Each window of a transformer core needs a lining between the coil and the steel. It is put on the coil's flank first. Then the core sheets are slid in from both ends, close past it.

- Window: 52 mm from centre leg to outer leg, and 130 mm between the yokes.
- Core stack: 126.5 mm high when pressed, and up to 130 mm while it is being laced.
- Coil in the window: 127 mm long. Its innermost winding starts 3.5 mm from the centre leg, and its flank ends 3.5 mm from the outer leg.
- Wedges of about 3 mm, picked to suit, are driven between coil flank and lining.
- The outer leg and both yokes must be covered. The centre leg has its own tube, and its sheets need a free way in.
- Insulation test: 2.5 kV for one minute.
- Up to 155 °C, potted in epoxy.
- Two per transformer, 4,000 a year.

Three sides of the window need covering, so the liner is a U: a web on the outer leg and a leg against each yoke. It is die-cut from 0.5 mm aramid paper and folded hot over a form, with an inside radius of 1 mm. The paper resists the sheets' sharp edges and stands 155 °C. At a cautious 10 kV/mm, 0.5 mm holds 5 kV, twice the test.

Outside, the U measures 130 mm and lies against both yokes. Inside, 129 mm remain for the 127 mm coil. The web leaves 3 mm for the wedges.

The legs are 51 mm deep. They stop 1 mm short of the centre leg, out of the way of its sheets, yet still reach past the innermost winding at 3.5 mm.

I make the liner 138.5 mm high. It stands 6 mm past each face of the pressed stack and still 4 mm past a loose one, so no sheet's edge faces the windings bare during lacing.

The part in build123d (millimetres):

```python
"""Window liner."""

from functools import cache
from build123d import *

SHEET = 1.5
BEND_R = 3  # only a default inside radius; the liner's is LINER_R
WINDOW_W = 52
WINDOW_L = 130
PACKET = 1.1
PACKETS = 115
STACK = PACKET * PACKETS
LINER_T, LINER_R, LINER_LEG, LINER_L = 0.5, 1, WINDOW_W - 1, STACK + 12


def folded(plane, points, thickness=SHEET, radius=BEND_R):
    """Section of folded sheet whose middle runs through the points."""
    with BuildSketch(plane) as section:
        with BuildLine():
            FilletPolyline(*points, radius=radius + thickness / 2)
        trace(line_width=thickness)
    return section.sketch


@cache
def make_window_liner():
    yoke, web = (WINDOW_L - LINER_T) / 2, -LINER_T / 2
    with BuildPart() as part:
        extrude(folded(Plane.XY, [(-yoke, -LINER_LEG), (-yoke, web), (yoke, web), (yoke, -LINER_LEG)], LINER_T, LINER_R), LINER_L / 2, both=True)
    return part.part


result = make_window_liner()
```
